The lower half of a battery-powered controller that rides on a toy gantry. Datum: middle of the joint with the upper half, z up.

- Upper half: 112 x 72 mm outline, held by four 2.2 mm tapping screws from below at (±40, ±31).
- Circuit board: 107.6 x 68 x 1.6 mm, its top level with the joint.
- Battery holder: 91 x 55 x 16 mm, open downward, with screw ears at (±49, 14), 5 mm above its underside. Six AA cells must drop out below.
- Battery cover: two 2.2 mm screws at (0, ±30.8).
- Two cross members, with faces 72.2 mm apart, carry the box by pins of 4.9 mm along y, at x = ±24 and z = -21.6.
- The whole controller weighs about 0.3 kg, and pupils handle it roughly.
- The electronics give off some heat.
- 5,000 a year.

Height comes from the stack: 1.6 mm of board, 6.2 mm for what hangs below it, the 16 mm holder and a 1.8 mm floor make 25.6 mm.

The tray is moulded in ABS with 1.8 mm walls. Four hollow bosses rise to 1.6 mm below the joint. The board rests on them, and the screws clamp it against the upper half; each head bears on 2 mm of plastic. Ribs tie these bosses to the side walls.

An opening of 88.6 x 52.6 mm in the floor lets the cells out and leaves a ledge 1.2 mm wide under the holder's rim. Short bosses take the holder's and the cover's screws. The four tall bosses taper by 0.5°, where the short ones have 1° for the holder's screws and 0.7° for the cover's: at 1° their feet would leave the holder only 0.06 mm a side, less than a moulded holder varies, and at 0.5° they leave 0.26 mm. Their bores taper alike, which keeps the wall round them at 0.87 mm down to the floor.

Solid blocks behind the four pin holes give the pins their full length of grip, where the bare wall, less the counterbore for the pin's collar, would give 1.2 mm. At 3 N in all, each carries under 1 N at rest. Four more counterbored holes, at x = ±32 and z = -5.6, have only the wall to grip a pin, 1 mm of it, and must carry nothing. Four slots in each long side let warm air out. Side cores form holes and slots.

The model, in CadQuery:

```python
"""Controller base."""

import math
import cadquery as cq

PITCH, HALF = 8.0, 4.0
HOLE_D = 4.9
SEAT_D, SEAT_AT = 6.2, 3.1  # counterbore, and its floor from the middle of the pin hole
BEAM_W = 7.4
DRAFT = 0.7
Y, Z = cq.Vector(0, 1, 0), cq.Vector(0, 0, 1)
SIDES = (-1, 1)


def rod(d, start, way, length):
    return cq.Solid.makeCylinder(d / 2, length, start, way)


def drafted(d, start, way, length, draft=DRAFT + 0.3):
    """A boss or cored hole that widens from d as it goes."""
    return cq.Solid.makeCone(d / 2, d / 2 + length * math.tan(math.radians(draft)), length, start, way)


def rounded_rect(length, width, radius):
    return cq.Sketch().rect(length, width).vertices().fillet(radius)


def flared(points, length, width, top, depth, draft=DRAFT, radius=0):
    """Upright blocks of the given size at their top, widening downwards."""
    grow = depth * math.tan(math.radians(draft))
    foot = (length + 2 * grow, width + 2 * grow)
    profile = rounded_rect(*foot, radius + grow) if radius else cq.Sketch().rect(*foot)
    return (
        cq.Workplane("XY", origin=(0, 0, top - depth))
        .pushPoints(points)
        .placeSketch(profile)
        .extrude(depth, taper=draft)
    )


def pin_hole(at, s):
    """The room of a pin hole along y with a counterbore on side s."""
    seat = SEAT_D / 2
    return [
        rod(HOLE_D, at - Y * HALF, Y, 2 * HALF),
        cq.Solid.makeCone(seat, seat + 0.02, HALF - SEAT_AT, at + Y * (s * SEAT_AT), Y * s),
    ]


PILOT_D, CLEAR_D, SINK_D, BOSS_D, SCREW_GRIP = 1.7, 2.4, 4.5, 4.4, 2.0  # for 2.2 tapping screws


def pilot(at, way, depth=9):
    """The cored hole of a tapping screw, from its mouth."""
    return drafted(PILOT_D - 0.2, at + way * depth, way * -1, depth)


BOX_L = 112.0
BOX_W = 72.0
BOX_LOW = 25.6
BOX_WALL = 1.8
BOX_SCREWS = [cq.Vector(i * 40, j * 31, 0) for i in SIDES for j in SIDES]
TALL_DRAFT = 0.5  # of the tall bosses and their bores, whose feet stand close beside the battery holder
MOUNT_XS, MOUNT_Z = [s * 3 * PITCH for s in SIDES], HALF - BOX_LOW
COVER_SCREWS = [cq.Vector(0, s * 30.8, 0) for s in SIDES]
HOLDER_SCREWS = [cq.Vector(s * 49, 14, 0) for s in SIDES]
HOLDER_L = 91.0
HOLDER_W = 55.0
HOLDER_EAR = 5.0
BOX_FLOOR, BOX_COVE = BOX_WALL - BOX_LOW, BOX_WALL / 2
MAIN_BOARD_T = 1.6
LOW_HOLE_Z = -5.6
VENTS = [(10.5 - 0.6 * k, -3 - 2.2 * k) for k in range(4)]  # half length and level
RELIEF, SEAM_X = 0.4, 36.5  # the depth of the shells' surface detail, and the place of the base's upright seams


def drafted_box(length, width, height, corner, edge):
    """A box hanging from z = 0, narrowing downwards, with its lower edges rounded."""
    return (
        cq.Workplane("YX")
        .placeSketch(rounded_rect(width, length, corner))
        .extrude(height, taper=DRAFT)
        .faces("<Z")
        .edges()
        .fillet(edge)
    )


def side_hole(x, z, s, depth):
    face = cq.Vector(x, s * BOX_W / 2, z)
    return [
        drafted(HOLE_D - 0.1, face - Y * (s * depth), Y * s, depth),
        drafted(SEAT_D, face - Y * (s * (HALF - SEAT_AT)), Y * s, 1),
    ]


base = drafted_box(BOX_L, BOX_W, BOX_LOW, 3, 2).cut(
    drafted_box(BOX_L - 2 * BOX_WALL, BOX_W - 2 * BOX_WALL, BOX_LOW - BOX_WALL, 1.4, BOX_COVE)
)

# screw bosses
for at in BOX_SCREWS:
    base = base.union(
        drafted(SINK_D + 1.6, at - Z * MAIN_BOARD_T, Z * -1, BOX_LOW - MAIN_BOARD_T - 1, TALL_DRAFT)
    )
base = base.union(
    flared(
        [(at.x, at.y + math.copysign(1.8, at.y)) for at in BOX_SCREWS],
        SINK_D + 1.8,
        3.2,
        -MAIN_BOARD_T,
        BOX_LOW - MAIN_BOARD_T - 1.5,
        DRAFT + 0.3,
    )  # joins each boss to the wall
)
for at in HOLDER_SCREWS:
    base = base.union(drafted(BOSS_D + 0.4, at + Z * (BOX_FLOOR + HOLDER_EAR), Z * -1, HOLDER_EAR + 0.5))
base = base.union(
    flared(
        [(at.x * 1.02, at.y * 1.02) for at in COVER_SCREWS],
        BOSS_D + 0.4,
        BOSS_D + 1.8,
        BOX_FLOOR + HOLDER_EAR,
        HOLDER_EAR + 0.2,
        radius=0.6,
    )
)

# blocks around the pin holes
base = base.union(
    flared(
        [(x, s * (BOX_W / 2 - HALF)) for x in MOUNT_XS for s in SIDES],
        BEAM_W,
        2 * SEAT_AT - 0.2,
        MOUNT_Z + BEAM_W / 2,
        BEAM_W - 0.6,
    )
)

# opening for the battery holder
base = base.cut(
    cq.Workplane("XY", origin=(0, 0, -BOX_LOW)).box(HOLDER_L - 2.4, HOLDER_W - 2.4, 2 * BOX_WALL)
)

# screw holes, pin holes and side holes
rooms = []
for at in BOX_SCREWS:
    rooms.append(rod(CLEAR_D, at, Z * -1, BOX_LOW))
    rooms.append(drafted(SINK_D - 0.1, at - Z * (MAIN_BOARD_T + SCREW_GRIP), Z * -1, BOX_LOW, TALL_DRAFT))
for at in COVER_SCREWS:
    rooms.append(pilot(at - Z * BOX_LOW, Z, BOX_WALL + HOLDER_EAR))
for at in HOLDER_SCREWS:
    rooms.append(pilot(at + Z * (BOX_FLOOR + HOLDER_EAR), Z * -1, BOX_WALL + HOLDER_EAR))
for s in SIDES:
    for x in MOUNT_XS:
        rooms += pin_hole(cq.Vector(x, s * (BOX_W / 2 - HALF), MOUNT_Z), s)
    for i in SIDES:
        rooms += side_hole(i * 32, LOW_HOLE_Z, s, BOX_WALL + 0.4)
for room in rooms:
    base = base.cut(room)

# vents
for x, z in VENTS:
    base = base.cut(
        cq.Workplane("XY", origin=(0, 0, z))
        .pushPoints([(0, s * BOX_W / 2) for s in SIDES])
        .box(2 * x, 5, 1)
    )

# upright seams
base = base.cut(
    flared([(i * SEAM_X, s * BOX_W / 2) for i in SIDES for s in SIDES], 1, 2 * RELIEF, 0, BOX_LOW)
)

result = base
```
